- Caps a 5,800 mm long enclosure wall made of separate panels, lines them up, and carries the roof, which must lift off whole for service.
- Datum: mid-length, the wall's outer face, the wall's top.
- Wall below: 75 mm thick, with a 2.5 mm ledge. M10 × 16 bolts come up from inside, 23 mm in, at 0, ±457.5, ±1,220, ±1,982.5, ±2,287.5 and ±2,670.
- Roof above: a 2.5 mm flange reaches 40 mm outside the wall. Eighteen M10 × 20 bolts go down through it, 22 mm out, 305 mm apart and centred. Nobody can hold a nut beneath.
- Rafters cross 10 mm above the roof flange's seat.
- Rain must drip clear of the wall.
- Load: gust suction of 240 Pa on half the roof, 2.1 kN.
- The opposite wall can use the same section.
- 60 a year for this wall, 60 for that one.

Both rows of bolts need thread, but only along two narrow lines. An extrusion puts metal there and stays thin elsewhere. Two walls use 120 × 5.8 m, about 700 m a year, which repays a simple die. The alloy is 6061-T6; the lengths are sawn, drilled, tapped and painted.

- The body is a 5 mm plate, 115 mm wide: 75 over the wall and 40 outside it under the roof's flange. Tapped by itself, it would hold an M10 thread over only half a diameter.
- The outer edge is a bead 30 wide and 15 mm deep. The roof bolts get 15 mm of thread from above, without nuts.
- The bead hangs 10 mm below the wall's top and stands 10 mm off its face, so rain drips clear.
- A rib 26 wide and 9 mm high takes the wall's bolts. With the plate it is 14 mm thick, and they reach 13.5 mm into it. It passes 1 mm under the rafters.
- The suction is only about 120 N a roof bolt.

The model, in OpenSCAD:

```openscad
/* Near top rail. An extrusion; its bead sheds the rain clear of the wall, and is tapped so that the roof is bolted from above; the wall is bolted into its rib from below. */

$fn = 96;
eps = 0.1;

LENGTH = 5800;
END = LENGTH / 2;
WALL_D = 75;
CORNER_W = 460;
NARROW_W = 305;
WIDE_W = 610;
JAMB_W = 152.5;
DOOR_W = 915;
BAYS = [CORNER_W, NARROW_W, NARROW_W, JAMB_W, DOOR_W, JAMB_W,
        NARROW_W, WIDE_W, NARROW_W, JAMB_W, DOOR_W, JAMB_W,
        NARROW_W, NARROW_W, CORNER_W];
RAIL_SCREW_Y = 23;
RAIL_T = 5;
EAVE = 40;
RAIL_BEAD = [30, 15];  // the eave's edge, which the roof bolts are tapped into: width, depth
RAIL_RIB = [26, 9];  // on top of the rail, for the thread of the wall's bolts: width, height
ROOF_BOLT_X = [for (k = [0:17]) 305 * (k - 8.5)];
ROOF_BOLT_OUT = -22;
HOLE_D = 10;
EDGE_R = 1;

function bay_start(i) = i == 0 ? -END : bay_start(i - 1) + BAYS[i - 1];

rail_screws = [for (i = [0:len(BAYS) - 1]) if (BAYS[i] > JAMB_W) bay_start(i) + BAYS[i] / 2];

inner = RAIL_BEAD[0] - EAVE;
low = RAIL_T - RAIL_BEAD[1];
top = RAIL_T + RAIL_RIB[1];
y0 = RAIL_SCREW_Y - RAIL_RIB[0] / 2;
y1 = RAIL_SCREW_Y + RAIL_RIB[0] / 2;

module profile() {
    // the bead and the rib have rounded edges
    offset(r = EDGE_R) offset(delta = -EDGE_R)
        polygon([[-EAVE, low], [inner, low], [-1, 0], [WALL_D, 0], [WALL_D, RAIL_T],
                 [y1, RAIL_T], [y1, top], [y0, top], [y0, RAIL_T], [-EAVE, RAIL_T]]);
    // the flat plate keeps its corners sharp
    translate([-EAVE, 0])
        square([EAVE + WALL_D, RAIL_T]);
}

module holes(xs, y) {
    for (x = xs)
        translate([x, y, low - eps])
            cylinder(d = HOLE_D, h = top - low + 2 * eps);
}

difference() {
    rotate([90, 0, 90])
        linear_extrude(height = LENGTH, center = true)
            profile();
    holes(ROOF_BOLT_X, ROOF_BOLT_OUT);
    holes(rail_screws, RAIL_SCREW_Y);
}
```
